An air knife blows a flat curtain across a laser beam to turn spatter away. Its body is open on the lower face, and this part closes it, so that a thin slit remains.

From the middle of the slit's width and of the body's 22 mm depth:
- Body face: 22 mm deep, from −44 to +34 mm along its length.
- Air chamber: 8 by 48 mm opening, from −2 to +6 mm in depth.
- Slit: cut 0.15 mm deep into the body, 48 mm wide, from the chamber to the front edge at +11 mm.
- Two M4 screws pass through the body at +4 mm in depth and ±30 mm along it.
- Air at up to 6 bar; the slit may open by a fifth at most.
- A shield's edge stands 1 mm in front of the body.
- Hot spatter from below. 300 a year.

Air pressure tries to bend this piece away and so widen the slit. At 6 bar over chamber and slit, the force is at most 0.6 × 624 = 374 N, between screws 60 mm apart. A lip 8 mm thick bends by about 0.02 mm, an eighth of the slit. At 4 mm it would bend eight times as far and double the gap.

The slit is cut in the body, so this side can be a plain flat face, which is easy to mill true. The outline matches the body's, 22 by 78 mm, and so ends short of the shield. Two 4.5 mm holes let the body's own screws hold both.

I mill it from 6061 bar. A sheet blank would cost less, but it isn't flat enough for a gap of 0.15 mm.

The model, in FreeCAD:

```python
"""Jet lip. x is the depth and y the length, from the brief's middle; z runs down from the top of the 14 mm high body, so the face at z = 14 closes the slit."""

import FreeCAD as App
import Part
from FreeCAD import Vector

CLEARANCE = {3: 3.4, 4: 4.5, 5: 5.5, 6: 6.6, 8: 9, 10: 11, 12: 13.5, 16: 18}
KNIFE_W, KNIFE_Y, KNIFE_H, LIP_T = 22, (-44, 34), 14, 8
KNIFE_SCREWS = [(4, -30), (4, 30)]

lip = Part.makeBox(KNIFE_W, KNIFE_Y[1] - KNIFE_Y[0], LIP_T, Vector(-KNIFE_W / 2, KNIFE_Y[0], KNIFE_H))
lip = lip.makeFillet(2, [e for e in lip.Edges if e.BoundBox.ZLength > LIP_T / 2])
holes = [Part.makeCylinder(CLEARANCE[4] / 2, KNIFE_H + LIP_T, Vector(x, y, 0)) for x, y in KNIFE_SCREWS]
lip = lip.cut(holes)

result = lip
Part.show(result)
```
